Requirements for the piston of a hydraulic knee damper. Depths are measured down from its top face.
- Cylinder bore 22 mm, pressure up to 200 bar from either side.
- Rod above: 8 mm in diameter, with a 0.3 mm chamfer at its shoulder and an M6 x 1 stud 7 mm long. The joint must not leak and must be tightened from below.
- At full stroke a valve's tip stands 8.2 mm below the top face.
- At the other end of the stroke a 3 mm oil port in the cylinder wall lies from 0.2 to 3.2 mm below the top face. In use the seal must never run over it, but the piston should cover it to cushion the arrival.
- Bought rings: a two-way seal for a groove 17 mm at the root and 2.2 mm wide, and a guide ring for one 19 mm at the root and 2.5 mm wide.
- Clean oil, -10 to 100 °C.
- One per damper, 3,000 a year.

At 200 bar the piston carries 380 x 20 = 7.6 kN. The rod's shoulder rests on a ring only 6 to 7.4 mm across, 14 mm². If the thread took nothing, that would be about 530 MPa. Aluminium would yield, so the piston is turned from tempered 42CrMo4.

It is 7.7 mm long, which leaves 0.5 mm over the valve's tip. The order of the rings follows from the port. The guide ring lies above and may pass it. The seal's groove starts 4.4 mm down, 1.2 mm short of the port's lower edge. The lands are 21.8 mm across and leave 0.1 mm to the bore.

The M6 thread runs right through, which is simple to tap. The rod's shoulder and threadlocker seal it. Two 3 mm holes in the lower face take a pin spanner to tighten the joint.

The part in CadQuery (millimetres):

```python
"""Piston."""

import cadquery as cq

DRILL_POINT = 0.3  # diameters along a point of 118 degrees


def groove(d, root, z, width):
    return [(d, z - width / 2), (root, z - width / 2), (root, z + width / 2), (d, z + width / 2)]


ROD_THREAD = 6
PISTON_D, PISTON_LENGTH, PISTON_HOLES = 21.8, 7.7, (3, 6, 4)  # a pin spanner draws the piston tight on the rod, at 6 N m; the rod's shoulder and the threadlocker seal the thread
PISTON_SEAL, WEAR_RING = (17, -5.5, 2.2), (19, -2.2, 2.5)  # root diameter, level, width; the seal stays short of the upper port
CHAMFER = 0.5
PISTON = [
    (ROD_THREAD, -PISTON_LENGTH),
    (PISTON_D, -PISTON_LENGTH),
    *groove(PISTON_D, *PISTON_SEAL),
    *groove(PISTON_D, *WEAR_RING),
    (PISTON_D, -CHAMFER),
    (PISTON_D - 2 * CHAMFER, 0),
    (ROD_THREAD, 0),
]
SIDES = (-1, 1)  # along x, one spanner hole on each side of the axis


def turned(outline):
    """A turned piece from its outline of diameters and levels."""
    return (
        cq.Workplane("XZ")
        .polyline([(d / 2, z) for d, z in outline])
        .close()
        .revolve(360, (0, 0, 0), (0, 1, 0))
    )


def drill(d, depth):
    """The cutter of a blind hole that ends in the drill's point."""
    return turned([(0, 0), (d, 0), (d, depth), (0, depth + DRILL_POINT * d)])


hole_d, hole_radius, hole_depth = PISTON_HOLES

piston = turned(PISTON)
for side in SIDES:
    piston = piston.cut(drill(hole_d, hole_depth).translate((side * hole_radius, 0, -PISTON_LENGTH)))

result = piston
```
